- Hollow spindle on which a robot arm's carriage turns. 120 a year.
- Datum: lower end, z 0.
- Drive pulley and carriage plate, both 28 mm bore, fill z 0 to 17. Six M4 screws come up through them on a 24 mm radius, evenly spaced, one at 0°.
- Main bearings, 20 x 32 mm: z 22 to 29 and 32 to 39; inner-ring shoulder 23 mm; an M20 x 1 nut clamps them from z 39 to 43.
- Fixed housing above z 22; stop pins hang to z 22 on a 25.5 mm radius and must meet a 3 mm pin on the tube at 262°.
- Arm pulley: 16 mm bore, z 43.5 to 61, with a ball bearing above it; two M4 set screws at z 46.7, at 180° and 270°.
- Inside: a 10 mm shaft turns in a 10 x 19 x 5 mm bearing at the lower end.
- Load: 131 N sideways at z 63.5, and 1.65 N m of torque.

The bores of the neighbours fall from 28 to 20 to 16 mm, so the tube steps down the same way and everything above the flange slides on from the top. I turn it from one slug of stainless 303, so that spigot, journal and nose share one axis.

The flange is 58 x 4 mm, tapped for the six M4 screws and drilled for the stop pin. Above it a 23 mm shoulder carries the lower inner ring. The 20 mm journal is ground, with a relief of 18.4 mm before the M20 x 1 thread. Two flats on the nose keep the set screws from raising burrs that would jam the pulley.

The lower end is bored for the small bearing, and an 11 mm bore clears the shaft by 0.5 mm a side. At the foot of the nose the load gives 131 x 20 / 310 mm³ = 8 MPa, so strength is no issue. Stainless is chosen for a journal that needs no plating against rust. 303 is soft, but the nut clamps the inner rings, so they turn with the journal and don't wear it.

The model, in build123d:

```python
"""Turn tube."""

import math
from types import SimpleNamespace
from build123d import *

BEARINGS = {"6804": (20, 32, 7, 23.8), "6800": (10, 19, 5, 12.9), "698": (8, 19, 6, 11.5), "688": (8, 16, 5, 10.6)}  # bore, outside, width, inner ring
ABUTMENTS, RAISED = {"6804": (23, 29), "6800": (12.6, 16), "698": (10, 17), "688": (10, 14)}, 0.5  # shoulders for the inner and the outer ring, and how high they stand
SLIP = 0.03  # off a shaft or pilot that slides into its bore
TIGHT = 0.005  # off the seats and journals of ball bearings: outer rings are pressed, and shafts slide through the inner rings
CHAMFER = 0.3  # on turned corners
LEAD_IN, RELIEF = (0.6, 0.5), (0.4, 0.5)  # on the diameter, and long: at the mouth of a seat; under a ground shoulder
FLAT = 0.5  # deep, under a set screw or a fitting
DISC_Z = 234
HOUSING_Z = DISC_Z - 4
MAIN_GAP = 3  # between the main bearings
NUT_Z = HOUSING_Z + 2 * BEARINGS["6804"][2] + MAIN_GAP
NUT_PITCH = 1
NUT_RELIEF_D = 18.4  # DIN 76
TUBE_D, TUBE_NOSE, TUBE_BORE, TUBE_SPIGOT, TUBE_FLANGE, TUBE_TOP = 20, 16, 11, 28, (58, 4), 268
TUBE_FLATS = (180, 270)
FLAT_LENGTH = 6
TURN_PULLEY_Z = 208
TURN_PULLEY_HEIGHT = 12
TURN_SCREW_R = 24
CARRIAGE_TOP = 5
STOP_D = 3
TURN_STOP_R = 25.5
TURN_STOP_AT = 262
SHOULDER_PULLEY_Z = 251.5
SHOULDER_SET_Z = 3.2
UP = (Align.CENTER, Align.CENTER, Align.MIN)
DOWN = (Align.CENTER, Align.CENTER, Align.MAX)


def ring(radius, count, start=0):
    """Points evenly round a circle."""
    return [polar(radius, start + 360 * k / count) for k in range(count)]


def polar(radius, angle):
    return radius * math.cos(math.radians(angle)), radius * math.sin(math.radians(angle))


def top(z):
    return Plane.XY.offset(z)


def radial(radius, angle, z):
    """The plane that touches a round piece and looks outward."""
    return Plane((*polar(radius, angle), z), x_dir=(0, 0, 1), z_dir=(*polar(1, angle), 0))


def half_section(points):
    with BuildSketch(Plane.XZ) as section:
        Polygon(*points, align=None)
    return section.sketch


def contour(steps, z=0, edge=CHAMFER, inside=False):
    """The corners (diameter, z) of a stack of (diameter, height), with the proud ones chamfered. A pair of diameters is a cone."""
    spans = [d if isinstance(d, tuple) else (d, d) for d, _ in steps]
    side, air = (-1, [math.inf]) if inside else (1, [0])
    points = []
    for below, (low, high), above, (_, height) in zip([air] + spans, spans, spans[1:] + [air], steps):
        foot, head = (edge * (low == high and side * (low - other) > 8 * edge) for other in (below[-1], above[0]))
        points += [(low - 2 * side * foot, z), (low, z + foot), (high, z + height - head), (high - 2 * side * head, z + height)]
        z += height
    return list(dict.fromkeys((round(d, 6), round(z, 6)) for d, z in points))


def length_of(steps):
    return sum(height for _, height in steps)


def turned(steps, z=0, edge=CHAMFER, inside=False):
    """Adds a stack of (diameter, height), or bores it out."""
    points = [(d / 2, at) for d, at in contour(steps, z, edge, inside)]
    revolve(half_section([(0, z), *points, (0, points[-1][1])]), Axis.Z, mode=Mode.SUBTRACT if inside else Mode.ADD)


def profile(outside, bores=(), edge=CHAMFER, bore_edge=0):
    """A turned piece: its steps outside and inside, from below."""
    return SimpleNamespace(outside=outside, bores=bores, edge=edge, bore_edge=bore_edge, length=length_of(outside))


def revolved(piece):
    turned(piece.outside, edge=piece.edge)
    if piece.bores:
        turned(piece.bores, edge=piece.bore_edge, inside=True)


def seat(kind, fit=-TIGHT, deeper=0):
    """The bore for a ball bearing, from its lead-in inward."""
    _, outside, width, _ = BEARINGS[kind]
    return [((outside + LEAD_IN[0], outside + fit), LEAD_IN[1]), (outside + fit, width + deeper - LEAD_IN[1])]


def journal(kind, length):
    """The ground part of a shaft for ball bearings, from the relief at its shoulder outward."""
    d, (deep, long) = BEARINGS[kind][0], RELIEF
    return [(d - deep, long), ((d - deep, d - TIGHT), long), (d - TIGHT, length - 2 * long)]


def flatted(d, angles, z, length):
    with Locations(*[radial(d / 2 - FLAT, angle, z) for angle in angles]):
        Box(length, d, d, align=UP, mode=Mode.SUBTRACT)


def holes(face, points, d, depth):
    with Locations(*[face.location * Pos(*p) for p in points]):
        Cylinder(d / 2, depth, align=DOWN, mode=Mode.SUBTRACT)


TURN_SCREWS = ring(TURN_SCREW_R, 6)
TURN_PIN = polar(TURN_STOP_R, TURN_STOP_AT)


def turn_tube_profile():
    """Spigot and flange for the carriage, journal, relief and thread for the lock nut, and the nose for the shoulder pulley."""
    spigot, lead = TURN_PULLEY_HEIGHT + CARRIAGE_TOP, 0.7 * NUT_PITCH
    return profile([(TUBE_SPIGOT - SLIP, spigot), TUBE_FLANGE, (ABUTMENTS["6804"][0], HOUSING_Z - TURN_PULLEY_Z - spigot - TUBE_FLANGE[1]),
                    *journal("6804", NUT_Z - HOUSING_Z - NUT_PITCH - LEAD_IN[1]), ((TUBE_D - TIGHT, TUBE_D - LEAD_IN[0]), LEAD_IN[1]),
                    (NUT_RELIEF_D, NUT_PITCH), ((NUT_RELIEF_D, TUBE_D), NUT_PITCH),
                    (TUBE_D, SHOULDER_PULLEY_Z - NUT_Z - NUT_PITCH - lead), ((TUBE_D, TUBE_D - 2 * lead), lead),
                    (TUBE_NOSE - SLIP, TUBE_TOP - SHOULDER_PULLEY_Z)],
                   [*seat("6800"), (ABUTMENTS["6800"][1], RAISED), (TUBE_BORE, TUBE_TOP - TURN_PULLEY_Z - BEARINGS["6800"][2] - RAISED)])


flange = top(TURN_PULLEY_HEIGHT + CARRIAGE_TOP + TUBE_FLANGE[1])
with BuildPart() as tube:
    revolved(turn_tube_profile())
    flatted(TUBE_NOSE, TUBE_FLATS, SHOULDER_PULLEY_Z + SHOULDER_SET_Z - TURN_PULLEY_Z, FLAT_LENGTH)
    holes(flange, TURN_SCREWS, 4, TUBE_FLANGE[1])
    holes(flange, [TURN_PIN], STOP_D, TUBE_FLANGE[1])

result = tube.part
```
